Inside an optical encoder, this piece encloses the code disc, carries the main board and aims the light source. Take the housing's deck as zero, rearward positive. It stands in a 50.3 mm recess, 1 mm deep. The glass disc is 36 mm across with its rear face at 1.6, and a 16 mm hub flange reaches 3.6. The 50 mm board lies at 9.5.

Four M2.5 screws pass through board and piece into the deck at (±15.5, ±15.5). A TO-46 emitter, flange 5.4 × 1 mm, can 4.7 mm, 6 mm long, sits 15.5 mm below the axis with its lens at 3.0. Its can is live and must stay 0.5 mm off the board, and its tab at 225° has to fit one way only. Eight 0.4 mm pins pass 20.9 mm below the axis. It is up to 100 °C warm there; 20,000 a year.

The piece must insulate a live can, hold its size at 100 °C and combine a wall, four posts and a lamp holder. One moulding in PBT-GF30 does all that.

The wall is 1.3 mm thick at its foot and 1.7 at the board. It is 50.0 mm across at the foot, which locates it in the recess. It is 9.5 mm high, so the board is its lid. Posts 5.8 mm wide at the board take the screws, and one set clamps board and ring together.

A bridge, 3 mm wide and 1.5 thick, spans the two lower posts behind the disc and carries the emitter's seat, 7.8 mm across and 4.5 deep. The seat ends 3.4 mm from the disc and leaves the pins a way past its lower edge. Its counterbore is 1.5 mm deep: 1 mm for the flange, and 0.5 mm to keep the can off the board. A 1.5 mm notch takes the tab, so the emitter can't be put in with its poles swapped.

The part in build123d (millimetres):

```python
"""Dust ring. Carries the main board, and the emitter on a bridge behind the disc."""

import math
from build123d import *

MOULD_DRAFT = 1
TRACK_R = 15.5
DUST_RING_D = 50
DUST_RING_WALL = 1.5
DUST_RING_H = 9.5
DUST_RING_TOP = DUST_RING_D + 2 * DUST_RING_H * math.tan(math.radians(MOULD_DRAFT))
POST_D = 5.8
POST_HOLE = 2.8
BRIDGE_W, BRIDGE_T, SEAT_D, SEAT_H = 3, 1.5, 7.8, 4.5
LED_D = 4.7
LED_FLANGE_D = 5.4
LED_FLANGE_T = 1
LED_TAB_ANGLE = 225
TAB_NOTCH_W = 1.5
LED_STANDOFF = 0.5  # the metal can is one of its poles, so it stands clear of the board's lands and tracks
LED_SUNK = LED_STANDOFF + LED_FLANGE_T


def turned_by(point, angle):
    c, s = math.cos(math.radians(angle)), math.sin(math.radians(angle))
    return (point[0] * c - point[1] * s, point[0] * s + point[1] * c, *point[2:])


QUARTERS = range(0, 360, 90)
POSTS = [turned_by((TRACK_R, TRACK_R), a) for a in QUARTERS]


def tab_notch():
    """Room for the emitter's tab, which keys its poles."""
    with BuildPart() as notch:
        with Locations(Pos(0, -TRACK_R, DUST_RING_H) * Rot(0, 0, LED_TAB_ANGLE)):
            Box(SEAT_D / 2 + 0.3, TAB_NOTCH_W, LED_SUNK, align=(Align.MIN, Align.CENTER, Align.MAX))
    return notch.part


top = Plane.XY.offset(DUST_RING_H)
with BuildPart() as dust_ring:
    with BuildSketch(top):
        Circle(DUST_RING_TOP / 2)
    extrude(amount=-DUST_RING_H, taper=MOULD_DRAFT)
    with BuildSketch(top):
        Circle(DUST_RING_D / 2 - DUST_RING_WALL)
        with Locations(*POSTS):
            Circle(POST_D / 2, mode=Mode.SUBTRACT)
    extrude(amount=-DUST_RING_H, taper=-MOULD_DRAFT, mode=Mode.SUBTRACT)
    with BuildSketch(top):
        with Locations((0, -TRACK_R)):
            Rectangle(2 * TRACK_R, BRIDGE_W)
    extrude(amount=-BRIDGE_T)
    with BuildSketch(top):
        with Locations((0, -TRACK_R)):
            Circle(SEAT_D / 2)
    extrude(amount=-SEAT_H, taper=MOULD_DRAFT)
    with Locations((0, -TRACK_R, DUST_RING_H)):
        CounterBoreHole(LED_D / 2 + 0.05, LED_FLANGE_D / 2 + 0.1, LED_SUNK)
    add(tab_notch(), mode=Mode.SUBTRACT)
    with BuildSketch(top):
        with Locations(*POSTS):
            Circle(POST_HOLE / 2 + 0.1)
    extrude(amount=-DUST_RING_H, taper=MOULD_DRAFT / 2, mode=Mode.SUBTRACT)

result = dust_ring.part
```
